Two suspension arms of a rover, left and right, hinge on one block that bridges a bulkhead and an end plate. The datum is the point midway between the hinges, straight above the wheels' axle line.

- Bulkhead face 45 mm behind the datum: 5.5 mm holes at 30 mm either side, and holes reamed 4.03 mm at 15 mm either side for location.
- End plate 33 mm ahead: 5.5 mm holes at 30 mm either side, and a 4.1 mm blind seat in the middle.
- Hinge axes 45 mm either side, fore and aft. One 6 mm shoulder screw per side runs from the end plate to the bulkhead, and this block alone must guide it.
- Arm forks: 47.2 mm wide inside, with a 1 mm bush flange on each side, open to 12 mm beyond the axis. Their ends are round, 7.5 mm in radius.
- Loads per arm: 1.5 kN sideways, 430 N fore and aft.
- 800 a year.

I mill the block from 15 mm 6061 bar and make all its holes in one jig, since the hinge axes depend on them.

Each side has a lug 45 mm long, which leaves 0.1 mm beside each bush flange. The lug ends 7.5 mm beyond the axis. Its corners then swing at 10.6 mm, inside the fork's 12 mm. Behind the lugs the body is 71 mm wide, 2 mm clear of the round arm ends.

The screws are guided by reamed 6.03 mm bores along the whole lug, with a lead-in at the end plate's side, where the screws enter. A 4 mm pin hole at 15 mm either side locates the block on the bulkhead, and one in front locates the end plate. Of the two pins at the bulkhead one is round, and the other a diamond pin with its lands above and below: two round ones have only about 0.02 mm of play, and could jam on an error in the holes' spacing. M5 threads at 30 mm take the screws.

The middle carries little, so a 46 × 52 mm window saves about 95 g. It leaves 12.5 mm side rails, which hold the threads, and end walls of 14 and 12 mm for the pins.

The part in build123d (millimetres):

```python
"""Pivot block."""

from functools import cache
from math import dist
from build123d import *

WHEELBASE = 452
INNER_PIVOT = 45
AXLE_Y = WHEELBASE / 2
ARM_T = 15
LUG_W = 45
BLOCK_BORE = 6.03
CORNER_R = 3.5
BLOCK_HALF, BLOCK_SCREW_X, BLOCK_DOWEL_X, BLOCK_WALL = 35.5, 30, 15, 16
END_PLATE_Y = 259
BODY_END = 181
PITCH = {3: 0.5, 4: 0.7, 5: 0.8, 6: 1}
DOWEL_PRESS = 0.02
DOWN = (Align.CENTER, Align.CENTER, Align.MAX)
SIGNS = (-1, 1)


def bevelled(points):
    """Corners (x, y, -c) become two corners with a chamfer c between them; (x, y, r) keeps its radius."""
    out = []
    for before, here, after in zip(points[-1:] + points[:-1], points, points[1:] + points[:1]):
        if len(here) > 2 and here[2] < 0:
            for other in (before, after):
                share = -here[2] / dist(here[:2], other[:2])
                out.append(tuple(a + (b - a) * share for a, b in zip(here[:2], other[:2])))
        else:
            out.append(here)
    return out


def shape(points):
    """A face from its corners."""
    points = bevelled(list(points))
    face = Face(Wire.make_polygon([p[:2] for p in points]))
    for radius in sorted({p[2] for p in points if len(p) > 2}):
        spots = [p[:2] for p in points if p[2:] == (radius,)]
        face = face.fillet_2d(radius, [v for v in face.vertices() if any(dist(s, (v.X, v.Y)) < 1e-6 for s in spots)])
    return face if face.normal_at().Z > 0 else -face


def mirrored_x(half):
    return half + [(-p[0], *p[1:]) for p in reversed(half) if p[0]]


def oblong(w, h, r=0, x=0, y=0):
    return [(x + sx * w / 2, y + sy * h / 2, *([r] if r else [])) for sx, sy in ((1, -1), (1, 1), (-1, 1), (-1, -1))]


def on(point, normal=(0, 0, 1)):
    """A place on a face, its z pointing out of the material."""
    return Plane(point, z_dir=normal).location


def holes(places, d, depth):
    with Locations(*places):
        Cylinder(d / 2, depth, align=DOWN, mode=Mode.SUBTRACT)


def tapped(places, d, depth):
    """A blind thread, its core drilled three pitches deeper."""
    holes(places, d - PITCH[d], depth + 3 * PITCH[d])
    holes(places, d, depth)


def plate(plane, outline, thickness, windows=(), bores=(), mode=Mode.ADD):
    """Extrudes an outline with windows and with bores (spots, diameter)."""
    with BuildSketch(plane) as face:
        add(shape(outline))
        for window in windows:
            add(shape(window), mode=Mode.SUBTRACT)
        for spots, d in bores:
            with Locations(*spots):
                Circle(d / 2, mode=Mode.SUBTRACT)
    extrude(face.sketch, thickness, dir=plane.z_dir, mode=mode)


PIVOT_TAP_DEPTH = 11.5
BLOCK_BACK, BLOCK_FRONT = BODY_END - AXLE_Y, END_PLATE_Y - AXLE_Y
BLOCK_OUTLINE = mirrored_x([
    (BLOCK_HALF, BLOCK_BACK), (BLOCK_HALF, -LUG_W / 2, CORNER_R), (INNER_PIVOT + ARM_T / 2, -LUG_W / 2),
    (INNER_PIVOT + ARM_T / 2, LUG_W / 2), (BLOCK_HALF, LUG_W / 2, CORNER_R), (BLOCK_HALF, BLOCK_FRONT)])
BLOCK_WINDOW = oblong(2 * BLOCK_SCREW_X - 14, BLOCK_FRONT - BLOCK_BACK - 2 * BLOCK_WALL + 6, 6, y=(BLOCK_FRONT + BLOCK_BACK) / 2 + 1)
BLOCK_PIVOTS, BLOCK_LEAD_IN_D = [on((s * INNER_PIVOT, LUG_W / 2, 0), (0, 1, 0)) for s in SIGNS], 7
BLOCK_TAPS = [on((s * BLOCK_SCREW_X, y, 0), (0, e, 0)) for s in SIGNS for y, e in ((BLOCK_BACK, -1), (BLOCK_FRONT, 1))]
BLOCK_DOWELS = [on((s * BLOCK_DOWEL_X, BLOCK_BACK, 0), (0, -1, 0)) for s in SIGNS]
PLATE_DOWEL = on((0, BLOCK_FRONT, 0), (0, 1, 0))
DOWEL_D = 4
DOWEL_DEPTH = 8


@cache
def make_pivot_block():
    """Spans from bulkhead to end plate; its two lugs lie in the forks of a pair of arms, and carry their long pivot screws."""
    with BuildPart() as block:
        plate(Plane.XY.offset(-ARM_T / 2), BLOCK_OUTLINE, ARM_T, [BLOCK_WINDOW])
        with Locations(*BLOCK_PIVOTS):
            CounterSinkHole(BLOCK_BORE / 2, BLOCK_LEAD_IN_D / 2, counter_sink_angle=90)
        tapped(BLOCK_TAPS, 5, PIVOT_TAP_DEPTH)
        holes([*BLOCK_DOWELS, PLATE_DOWEL], DOWEL_D - DOWEL_PRESS, DOWEL_DEPTH)
    return block.part


result = make_pivot_block()
```
